- Joins the upright tube of a carrying handle to the side wall of a tracked robot. The handle must come off with hand tools.
- Datum: the point on the wall's inner face midway between two M5 threads. They lie 50 mm apart on a horizontal line, in a wall 7 mm thick.
- Tube: aluminium 6061, 16 mm outside, 4 mm wall. It stands upright with its axis 13 mm from the wall, and its lower end is 8 mm below the datum. It stays joined to this part for good.
- Free wall: 38 mm to each side, 10 mm down to a ledge and 13 mm up to the wall's edge.
- Load: 230 N in any direction, 100 mm above the datum (half of a 46 kg robot).
- Outdoors, wet and muddy.
- 120 a year.

The pull makes 230 N × 100 mm = 23 N·m at the wall. Along the wall, the two screws share it as 23 / 0.05 = 460 N each. Away from the wall, the foot pivots on its edge 9 mm from the screws, which gives about 1.4 kN on each M5. Both are modest.

The foot is a block of 68 × 18 × 8 mm, milled from 6061 so that it welds to the tube. A round bed of 16 mm diameter crosses its face, 3 mm deep. It sets the tube's axis 13 mm from the wall and leaves 5 mm of metal beneath.

Two 5.5 mm holes have 10 mm counterbores, 3 mm deep. Almost 14 mm remains between bed and counterbore, which is room for the weld and the key. The 18 mm height fits between ledge and wall edge.

The part in CadQuery (millimetres):

```python
"""Handle foot. The origin is the datum on the wall; z points away from the wall, and the upright tube runs along y."""

import cadquery as cq

ENDS = (-1, 1)
HULL_Y = 118
LUG = (26, 18, 8)
HANDLE_Y = 105
HANDLE_FOOT = 68
HANDLE_SCREWS = 50
BAR_D = 16
CLEARANCE = {2.5: 2.9, 3: 3.4, 4: 4.5, 5: 5.5, 6: 6.6, 8: 9}


def screwed_block(length, holes):
    width, height = LUG[1:]
    return (
        cq.Workplane("XY")
        .box(length, width, height, centered=(True, True, False))
        .edges("|Z")
        .fillet(4)
        .faces(">Z")
        .workplane(origin=(0, 0, height))
        .pushPoints([(x, 0) for x in holes])
        .cboreHole(CLEARANCE[5], 10, 3)
    )


foot = screwed_block(HANDLE_FOOT, [e * HANDLE_SCREWS / 2 for e in ENDS])
bar = (
    cq.Workplane("XZ", origin=(0, 0, HULL_Y - HANDLE_Y))
    .circle(BAR_D / 2)
    .extrude(LUG[1], both=True)
)
foot = foot.cut(bar)  # bed for the upright bar

result = foot
```
